- Carries the fittings at the front of a mobile robot and closes a window in its wall.
- Window: 344 x 68 mm in 2 mm sheet. Datum: its centre and the wall's outer face. M4 nuts sit in the wall 184 mm to each side, 16 above and below.
- A rubber bumper below is squeezed back to 5 mm ahead of the wall in a crash, and no fitting may reach further.
- Fittings: an emergency stop (22 mm barrel, 56 mm legend, 20 mm high), a reset button and a service socket (22 mm barrels, the socket's cap 27 mm across), an aerial (46 mm across, M12 stud), and a depth camera (case 104 x 26 mm, behind the panel) with a view of 76 x 16 mm and screws 92 mm apart, which belongs in the middle.
- The panel comes off from outside with its fittings on.
- 200 a year.

The stop button is 20 mm high and may reach only 5 mm past the wall, so its seat must lie at least 15 mm back. The panel is therefore a shallow pan with its floor 16 mm behind the wall's face, which leaves 1 mm.

It is laser-cut from 2 mm DC01, bent on a press brake and powder-coated. The pan measures 340 × 66 mm and passes the window with 1 to 2 mm all round. Flanges at both ends reach out to 194 mm, lie on the wall and take four M4 screws from outside. Lips along top and bottom stiffen the floor and close the gap. The folds stop 7 mm short of the corners, so no corner needs welding. This leaves a hole of about 9 × 8 mm at each corner of the window, too small for a finger but open to dust and splashes.

The camera's slot is central. Socket and reset button sit 76 mm to either side, clear of the camera's case, and the stop and the aerial at 130 mm. That leaves 12.5 mm between the stop's legend and the socket's cap.

The part in build123d (millimetres):

```python
"""Front panel."""

from build123d import *

def corners_of(x, y):
    return [(x, y), (-x, y), (-x, -y), (x, -y)]


CLEARANCE = {3: 3.4, 4: 4.5, 5: 5.5, 6: 6.6, 8: 9, 10: 11}
SHEET, BEND_R = 2, 2  # thickness, and inside radius of the bends
PANEL_L = 340
PANEL_H = 66
PANEL_REACH = 194
PANEL_RELIEF = 7
PANEL_RECESS = 18  # from the flanges' front to the floor's face; no fitting reaches past the squeezed bumper
PANEL_SCREW_Y, PANEL_SCREW_Z = 184, 16
BUTTON_HOLE = 22.3
STOP_AT = (-130, 0)
ANTENNA_AT = (130, 0)
CAMERA_AT, RESET_AT, SERVICE_AT = (0, 0), (76, 0), (-76, 0)
CAMERA_WINDOW = (76, 16)
CAMERA_PITCH = 92
ANTENNA_HOLE = 12.5


def folded(t, radius, *corners):
    """The section of a strip that is bent square at the corners of its middle line."""
    points = [Vector(corner) for corner in corners]
    ways = [(b - a).normalized() * t / 2 for a, b in zip(points, points[1:])]
    mitres = [Vector(-way.Y, way.X) for way in (ways[0], *[a + b for a, b in zip(ways, ways[1:])], ways[-1])]
    with BuildSketch() as section:
        Polygon(*[p - m for p, m in zip(points, mitres)], *[p + m for p, m in zip(points, mitres)][::-1], align=None)
        for corner, before, after in zip(points[1:], ways, ways[1:]):
            for side, r in ((-1, radius + t), (1, radius)):
                fillet(section.vertices().sort_by_distance(corner + (after - before) * side)[0], r)
    return section.sketch


def end_panel():
    """A pan that hangs in the wall's window by two flanges; drawn from the face of its floor."""
    x, y, floor, brim = (PANEL_L - SHEET) / 2, (PANEL_H - SHEET) / 2, -SHEET / 2, PANEL_RECESS - SHEET / 2
    with BuildPart() as pan:
        with BuildSketch(Plane.XZ):
            add(folded(SHEET, BEND_R, (-PANEL_REACH, brim), (-x, brim), (-x, floor), (x, floor), (x, brim), (PANEL_REACH, brim)))
        extrude(amount=PANEL_H / 2 - PANEL_RELIEF, both=True)
        with BuildSketch(Plane.YZ):
            add(folded(SHEET, BEND_R, (-y, PANEL_RECESS - SHEET), (-y, floor), (y, floor), (y, PANEL_RECESS - SHEET)))
        extrude(amount=PANEL_L / 2 - PANEL_RELIEF, both=True)
        with Locations(*corners_of(PANEL_SCREW_Y, PANEL_SCREW_Z)):
            Hole(CLEARANCE[4] / 2)
        with Locations(STOP_AT):
            Hole(BUTTON_HOLE / 2)
    return pan.part


with BuildPart() as panel:
    add(end_panel())
    with BuildSketch():
        with Locations(RESET_AT, SERVICE_AT):
            Circle(BUTTON_HOLE / 2)
        with Locations(ANTENNA_AT):
            Circle(ANTENNA_HOLE / 2)
        with Locations(CAMERA_AT):
            SlotOverall(*CAMERA_WINDOW)
            with GridLocations(CAMERA_PITCH, 0, 2, 1):
                Circle(CLEARANCE[4] / 2)
    extrude(amount=-SHEET, mode=Mode.SUBTRACT)

result = panel.part
```
